A small humanoid pushes itself off the ground with its forearms, each made of two parallel plates; this is the one driven by the elbow servo. With the elbow axis as origin and distances down the arm, the horn has eight M2.5 threads on a 22 mm circle and a 10 mm pilot, and its face is 23.5 mm from the arm's middle plane. Beyond 80 mm, the plate's inner face must lie 18.5 mm from that plane, where a wrist panel is screwed on with M2.5 at 85 and 103 mm, and two spacers at 187 mm, 25 mm either side of the centreline. The hand should end 200 to 215 mm from the elbow and be open and free of sharp points. Stall torque is 5.5 N m. Yearly number: 12.

I make forearm and hand as one piece, laser-cut from 2 mm 5052-H32 and bent, so there is no wrist joint to work loose. The hand is a closed hoop with an 8 mm band, up to 66 mm wide and ending 208 mm from the elbow. Its round outline has no point to catch on the ground.

The plate must step in by 5 mm. Two opposite 13° bends do this between 54 and 76 mm, before the first wrist screw.

At the elbow, eight 2.7 mm holes surround a 10.2 mm centre hole. An 18 × 28 mm slot below lightens the arm and leaves 8 mm on each side. At stall the tip pushes with 26 N; at the slot that gives 26 × 176 / 26 = 176 N in each strip, or 11 MPa.

CAD program (build123d, mm):

```python
"""Outer forearm plate.

The origin is on the elbow axis, with the hand toward -y. z = 0 is the horn's face, 23.5 from the arm's middle plane, and +z points away from that plane.
"""

import math
from typing import NamedTuple
from build123d import *

SHEET = 2
CLEAR = {2: 2.2, 2.5: 2.7, 3: 3.2, 4: 4.3, 5: 5.3}


class Servo(NamedTuple):
    """Output along +z, case along +x, origin on the axis in the middle of the case."""
    nose: float  # axis to the near end
    tail: float  # axis to the far end
    width: float
    ledge: float  # middle to the faces with the case holes
    rows: tuple  # case holes, along the case
    track: float  # and across it
    horn: float
    circle: float
    pilot: float
    thread: float
    grams: float
    stall: float  # N m at the pack's 11.1 V; the motor bears a quarter of it for long
    rpm: float

    @property
    def boss(self):
        return self.ledge + BOSS

    @property
    def face(self):
        return self.boss + HORN_PROUD

    @property
    def spots(self):
        return [(x, y * self.track / 2) for x in self.rows[1:] for y in (-1, 1)]

    @property
    def socket(self):
        return (self.rows[1] + self.rows[2]) / 2

    @property
    def ring(self):
        return [polar(self.circle / 2, 45 * k) for k in range(8)]


BOSS = 2.5
HORN_PROUD = 3
MEDIUM = Servo(13, 48, 40, 18, (-4, 18, 40), 34.6, 28, 22, 10, 2.5, 126, 5.5, 58)
WRIST_SCREWS = (-9, 9)
FOREARM_HALF, HOOP_BAND, HOOP = 17, 8, ((146, 33), (177, 31))  # the hoop's two arcs: distance from the elbow, radius
WRIST_AT = 94
HOOP_SPACER_ANGLE = 68
JOGGLE_AT, JOGGLE, JOGGLE_ANGLE = 54, 5, 13  # the plates draw together toward the hand


def polar(radius, angle):
    return radius * math.cos(math.radians(angle)), radius * math.sin(math.radians(angle))


WRIST_SPOTS = [(0, v - WRIST_AT) for v in WRIST_SCREWS]
HOOP_SPOTS = [(way * (x := polar(HOOP[1][1] - HOOP_BAND / 2, HOOP_SPACER_ANGLE))[1], -HOOP[1][0] - x[0]) for way in (-1, 1)]


def contour(*circles):
    """The face inside a taut band round circles (x, y, r), taken anticlockwise; a negative r is a hollow."""
    runs = []
    for (x0, y0, r0), (x1, y1, r1) in zip(circles, circles[1:] + circles[:1]):
        way = math.atan2(y1 - y0, x1 - x0) + math.asin((r0 - r1) / math.hypot(x1 - x0, y1 - y0))
        out = Vector(math.sin(way), -math.cos(way))
        runs.append((Vector(x0, y0) + out * r0, Vector(x1, y1) + out * r1))
    edges = []
    for (a, b), (c, _) in zip(runs, runs[1:] + runs[:1]):
        edges.append(Edge.make_line(a, b))
        if (c - b).length > 1e-6:
            edges.append(Edge.make_tangent_arc(b, b - a, c))
    return Face(Wire(edges))


def strip(thickness, start, heading, *moves):
    """The edge view of bent sheet. It lies to the left of a path of lengths and (angle, inner radius) bends."""
    here, left, right = Vector(*start), [], []
    for move in moves:
        side = Vector(*polar(thickness, heading + 90))
        if isinstance(move, tuple):
            angle, radius = move
            reach = radius + thickness if angle > 0 else -radius
            centre = here + Vector(*polar(reach, heading + 90))
            for edges, r in ((right, reach), (left, reach - thickness)):
                edges.append(Edge.make_three_point_arc(*(centre + Vector(*polar(r, heading - 90 + angle * k / 2)) for k in range(3))))
            heading += angle
            here = right[-1] @ 1
        else:
            there = here + Vector(*polar(move, heading))
            right.append(Edge.make_line(here, there))
            left.append(Edge.make_line(here + side, there + side))
            here = there
    return Face(Wire([*right, Edge.make_line(right[-1] @ 1, left[-1] @ 1), *left, Edge.make_line(left[0] @ 0, right[0] @ 0)]))


def discs(diameter, spots, at=(0, 0)):
    return [Face(Wire.make_circle(diameter / 2, Plane((at[0] + x, at[1] + y, 0)))) for x, y in spots]


def horn_holes(servo, at=(0, 0)):
    return discs(CLEAR[servo.thread], servo.ring, at) + discs(servo.pilot + 0.2, [at])


def sketch(faces, plane=Plane.XY):
    """Faces laid on a plane, to extrude or revolve."""
    return [plane * face for face in (faces if isinstance(faces, list) else [faces])]


elbow_holes = horn_holes(MEDIUM)

(near, near_r), (far, far_r) = HOOP
waist, hollow, bend = FOREARM_HALF + 14, 38 - near, math.radians(JOGGLE_ANGLE)
slope = (JOGGLE - 3 * SHEET * (1 - math.cos(bend))) / math.sin(bend)
edge_view = strip(SHEET, (-250, -JOGGLE), 0, 250 - JOGGLE_AT - slope * math.cos(bend) - 3 * SHEET * math.sin(bend), (JOGGLE_ANGLE, SHEET), slope, (-JOGGLE_ANGLE, SHEET), 100)
with BuildPart() as plate:
    with BuildSketch():
        add(contour((0, 0, FOREARM_HALF), (-waist, hollow, -14), (0, -near, near_r), (0, -far, far_r), (0, -near, near_r), (waist, hollow, -14)))
        add(contour((0, -near, near_r - HOOP_BAND), (0, -far, far_r - HOOP_BAND)), mode=Mode.SUBTRACT)
        add(elbow_holes + discs(CLEAR[2.5], WRIST_SPOTS + HOOP_SPOTS), mode=Mode.SUBTRACT)
        with Locations((0, -32)):  # lightens the arm
            SlotOverall(28, 18, rotation=90, mode=Mode.SUBTRACT)
    extrude(amount=2 * JOGGLE, both=True)
    extrude(sketch(edge_view, Plane.YZ), near_r + 1, both=True, mode=Mode.INTERSECT)

result = plate.part
```
